- Function: join a drone's rotor motor to the end of its arm tube, and house the speed controller below the motor.
- Datum: where the motor's upright axis meets the arm's axis; x outward, z up.
- Tube: 35 mm outside, ending at x = -60. A 3.1 mm cross hole at x = -78 runs through its axis, rising at 45° from the -y side. A separate upper clamp half has 4.5 mm holes at x = -90.5 and -78, y = ±24.
- Motor carrier: seats at z = 4 on M4 threads at radius 34, on the diagonals. Its spigot is 82.9 mm; its rim begins at z = 9.3.
- Controller: 52 mm across, from z = -17.6 to -1.1, on a removable cover whose top is at z = -17.6. The cover's M3 screws sit at radius 30.5 on x and y. It must pass heat into this part.
- A clear light ring, 78 x 70 mm, lies on the cover up to z = -16.1 and may carry no load.
- Three leads come from the tube in a bush for a 16 mm hole.
- Load: 135 N up, 6 N m about the motor's axis.
- The motor must stand upright on the tube. Outdoors; 400 a year.

Thrust acts 84 mm from the middle of the clamp's screws: 135 x 0.084 = 11 N m, together with the motor's torque. One milled piece of 6061-T6 carries both without a joint and also spreads the controller's heat. It is anodised black.

The drum is 90 mm across, with an 83 mm bore that centres the motor's spigot. Four posts, 11 mm wide and joined to the wall, end at z = 4. The motor seats on these alone, directly over its screws. The screw heads sink into 8 mm holes from below.

A neck 41 mm wide leads to a half-round cradle, 36 mm long, with four M4 threads for the upper clamp half. The faces stay 1 mm apart, so the clamp can close. An M3 set screw enters the tube and fixes the motor's angle.

The cover bears on four feet that stand 1.6 mm below the drum. They conduct the heat and leave 0.1 mm above the light ring. A 16 mm hole through the neck takes the leads' bush.

The model, in CadQuery:

```python
"""Pod base."""

import math
import cadquery as cq

CLEAR = {2: 2.4, 2.5: 2.9, 3: 3.4, 4: 4.5, 5: 5.5}
SOCKET_D = 41
TUBE_D = 35
POD_D, POD_FLOOR, POD_TOP, POD_CHAMFER = 90, -16, 9, 6
NECK_X, NECK_BLEND, CRADLE_X, CRADLE_FLOOR = -60, 28, -96, -19
EAR_X, EAR_Y, EAR_R, EAR_H, CLAMP_GAP = (-90.5, -78), 24, 4.5, 10, 1
POD_BORE, POD_MOUTH, POD_STEP, POD_POST_R, POD_POST, POD_POST_TOP = 83, 70, -11, 34, 11, 4
POD_SCREW_Z, POD_SCREW_ROOM, POD_KEY_X, POD_KEY_ANGLE = -6, 8, -78, 45
POD_LUG_R, POD_LUG, POD_FOOT_D, POD_FOOT_H = 30.5, 8, 69, 1.6  # the cover bears on four feet inside the light ring
POD_WAY_D = 16
POD_WAY_Z = -4
ROOM_ROUND = 4.5


def turn(angle, x, y=0):
    """The point (x, y) turned about the origin."""
    c, s = math.cos(math.radians(angle)), math.sin(math.radians(angle))
    return (x * c - y * s, x * s + y * c)


def ring_of(radius, count, start=0):
    return [turn(start + 360 * k / count, radius) for k in range(count)]


def blend(radius, half, r):
    """Ends of the fillet r between a circle and the line y = half: on the line, then on the circle."""
    x, y = math.sqrt((radius + r) ** 2 - (half + r) ** 2), half + r
    k = radius / (radius + r)
    return x, k * x, k * y


def drill(points, z, d, depth):
    """Upright round holes from z; a negative depth goes down."""
    return cq.Workplane(origin=(0, 0, z)).pushPoints(points).circle(d / 2).extrude(depth)


POSTS, POD_LUGS = ring_of(POD_POST_R, 4, 45), ring_of(POD_LUG_R, 4)
EARS = [(x, side * EAR_Y) for x in EAR_X for side in (-1, 1)]
CRADLE_R = SOCKET_D / 2
POD_KEY_WAY = (0, *turn(POD_KEY_ANGLE, 1))
POD_WAY_END = -POD_BORE / 2 + 3


def pod_slots(radius, width, start, z, height):
    """Four radial slots whose inner ends are centred on the radius."""
    return (
        cq.Workplane(origin=(0, 0, z))
        .polarArray(radius + 10, start, 360, 4)
        .slot2D(20 + width, width)
        .extrude(height)
    )


def pod_feet():
    disc = cq.Workplane(origin=(0, 0, POD_FLOOR)).circle(POD_FOOT_D / 2).extrude(-POD_FOOT_H)
    return pod_slots(POD_LUG_R, POD_LUG, 0, POD_FLOOR, -POD_FOOT_H).intersect(disc)


def pod_room(d, floor):
    """The room inside the pod, round the motor's four posts and, in the mouth, the cover's four lugs."""
    height = POD_TOP - floor
    # drawn smaller by the corner radius, then offset outward to round the corners
    core = cq.Workplane(origin=(0, 0, floor)).circle(d / 2 - ROOM_ROUND).extrude(height)
    core = core.cut(pod_slots(POD_POST_R, POD_POST + 2 * ROOM_ROUND, 45, floor, height))
    if d == POD_MOUTH:
        core = core.cut(pod_slots(POD_LUG_R, POD_LUG + 2 * ROOM_ROUND, 0, floor, height))
    return core.faces("<Z").wires().toPending().offset2D(ROOM_ROUND).extrude(height, combine=False)


def drum():
    line_x, rim_x, rim_y = blend(POD_D / 2, CRADLE_R, NECK_BLEND)
    return (
        cq.Workplane(origin=(0, 0, POD_FLOOR))
        .moveTo(NECK_X, CRADLE_R)
        .lineTo(-line_x, CRADLE_R)
        .tangentArcPoint((-rim_x, rim_y), relative=False)
        .threePointArc((POD_D / 2, 0), (-rim_x, -rim_y))
        .tangentArcPoint((-line_x, -CRADLE_R), relative=False)
        .lineTo(NECK_X, -CRADLE_R)
        .close()
        .extrude(POD_TOP - POD_FLOOR)
        .faces("<Z")
        .edges("not <X")
        .chamfer(POD_CHAMFER)
    )


def ear_plan(half, end):
    """Plan of the tube clamp, as a block: two screw bosses on each side."""
    out, notch = EAR_Y + EAR_R, sum(EAR_X) / 2
    side = [(CRADLE_X, out), (EAR_X[1] + 3.5, out), (EAR_X[1] + 8, half), (end, half)]
    plan = cq.Workplane().polyline(side + [(x, -y) for x, y in side[::-1]]).close().extrude(CRADLE_FLOOR)
    for (x, _), radius in zip(side, (EAR_R, 3, 4)):
        plan = plan.edges("|Z").filter(lambda e: abs(e.Center().x - x) < 0.01).fillet(radius)
    return plan.cut(drill([(notch, out + 1), (notch, -out - 1)], 0, 7, CRADLE_FLOOR))


def clamp_section():
    """The lower half of the tube clamp, drawn in end view."""
    width = EAR_Y + EAR_R + 8
    line_x, rim_x, rim_y = blend(CRADLE_R, EAR_H, 4.5)
    return (
        cq.Workplane("YZ", origin=(CRADLE_X, 0, 0))
        .moveTo(-width, -CLAMP_GAP / 2)
        .lineTo(-width, -EAR_H)
        .lineTo(-line_x, -EAR_H)
        .tangentArcPoint((-rim_x, -rim_y), relative=False)
        .threePointArc((0, -CRADLE_R), (rim_x, -rim_y))
        .tangentArcPoint((line_x, -EAR_H), relative=False)
        .lineTo(width, -EAR_H)
        .lineTo(width, -CLAMP_GAP / 2)
        .close()
        .extrude(NECK_X - CRADLE_X)
    )


tube = cq.Workplane("YZ", origin=(CRADLE_X, 0, 0)).circle(TUBE_D / 2).extrude(NECK_X - CRADLE_X)
wire_way = cq.Workplane("YZ", origin=(NECK_X, 0, POD_WAY_Z)).circle(POD_WAY_D / 2).extrude(POD_WAY_END - NECK_X)

# its screw enters the tube, and sets the motor upright
pod_key = (
    cq.Workplane(cq.Plane((POD_KEY_X, *turn(POD_KEY_ANGLE, -CRADLE_R)), (1, 0, 0), POD_KEY_WAY))
    .circle(3 / 2)
    .extrude(4)
)

result = (
    drum()
    .union(clamp_section().intersect(ear_plan(CRADLE_R, NECK_X)))
    .cut(tube)
    .cut(wire_way)
    .cut(pod_room(POD_MOUTH, POD_FLOOR))
    .union(pod_feet())
    .cut(pod_room(POD_BORE, POD_STEP))
    .cut(drill([(0, 0)], POD_TOP, POD_BORE, POD_POST_TOP - POD_TOP))
    .cut(drill(POSTS, POD_SCREW_Z, CLEAR[4], 12))
    .cut(drill(POSTS, POD_SCREW_Z, POD_SCREW_ROOM, -12))
    .cut(drill(EARS, -CLAMP_GAP / 2, 4, CLAMP_GAP / 2 - EAR_H))
    .cut(pod_key)
    .cut(drill(POD_LUGS, POD_STEP, 3, -8))
)
```
